Children lift a 270 g walking toy while its legs are moving. This piece is the handle on its back, standing across the body. Heights are from the drive shaft, widths from the centre line.

- It stands on a deck 3 mm thick whose top face is at 18.5. The deck can be slotted to suit.
- Under the deck is a gearbox 18.8 mm wide with its top at 11.2. It must not be touched.
- Against each side of the gearbox stands a 3 mm cheek board, 9.4 to 12.4 from the centre line, with its top edge at 15.5. The cheeks can be slotted too, and should take the lifting force.
- The weight is 2.65 N. A push of up to 3 N forward or back at the top must be borne; beyond that the toy tips over.
- The whole toy must stay under 140 mm high. The drive shaft runs up to 52 mm above the floor.
- 2,000 a year, for indoor use.

A flat grip with two legs astride the gearbox does the job, so the fin is laser-cut from 3 mm MDF.

Two prongs, each 8.5 mm wide, pass through the deck and down to a height of 8.5. That puts 7 mm of each into a slot in its cheek, where glue takes the lift. The arch between them is 19.1 mm wide and clears the gearbox by 0.15 mm a side. Above the deck the fin widens to 42 mm, and these shoulders rest on the deck and set the height.

The worst load is the push at the top, 54 mm above the deck. On the two prongs that gives 3 x 54 / (2 x 8.5 x 3²/6) = 6 MPa, against about 23 for MDF.

The top is a half round at 72.5, or about 124 mm over the floor. Above the arch 34.5 mm of solid board is left for the fingers. The prong ends are chamfered 0.5 mm to find their slots.

CAD program (FreeCAD, mm):

```python
"""Fin. Its prongs are glued through the deck into the tops of both cheeks, so the robot can be lifted by it."""

import FreeCAD as App
import Part
from FreeCAD import Vector

BOARD = 3  # the thinnest stock MDF
PLAY = 0.3  # between pieces that must not meet
LEAD_IN = 0.5
DECK_Z = 17  # to the middle of the board
FIN_W = 42
FIN_TOP = 72.5
FIN_ARCH_TOP = 38
PRONG_W = 8.5  # under the deck
PRONG_END = 8.5
GEARBOX_W = 18.8


def board(outline, thickness=BOARD):
    """A piece cut from the board."""
    face = Part.Face(outline)
    face.translate(Vector(0, 0, -thickness / 2))
    return face.extrude(Vector(0, 0, thickness))


arch_w = GEARBOX_W + PLAY
deck_top = DECK_Z + BOARD / 2
arch_x = arch_w / 2
prong_x = arch_x + PRONG_W

# one side, from the round top down around the prong to the arch
side = [
    (FIN_W / 2, FIN_TOP - FIN_W / 2),
    (FIN_W / 2, deck_top),
    (prong_x, deck_top),
    (prong_x, PRONG_END + LEAD_IN),
    (prong_x - LEAD_IN, PRONG_END),
    (arch_x + LEAD_IN, PRONG_END),
    (arch_x, PRONG_END + LEAD_IN),
    (arch_x, FIN_ARCH_TOP - arch_w / 2),
]
left = [Vector(-x, y, 0) for x, y in side]
right = [Vector(x, y, 0) for x, y in reversed(side)]

top = Part.Arc(right[-1], Vector(0, FIN_TOP, 0), left[0]).toShape()
arch = Part.Arc(left[-1], Vector(0, FIN_ARCH_TOP, 0), right[0]).toShape()
outline = Part.Wire(
    [top] + Part.makePolygon(left).Edges + [arch] + Part.makePolygon(right).Edges
)

result = board(outline)
Part.show(result)
```
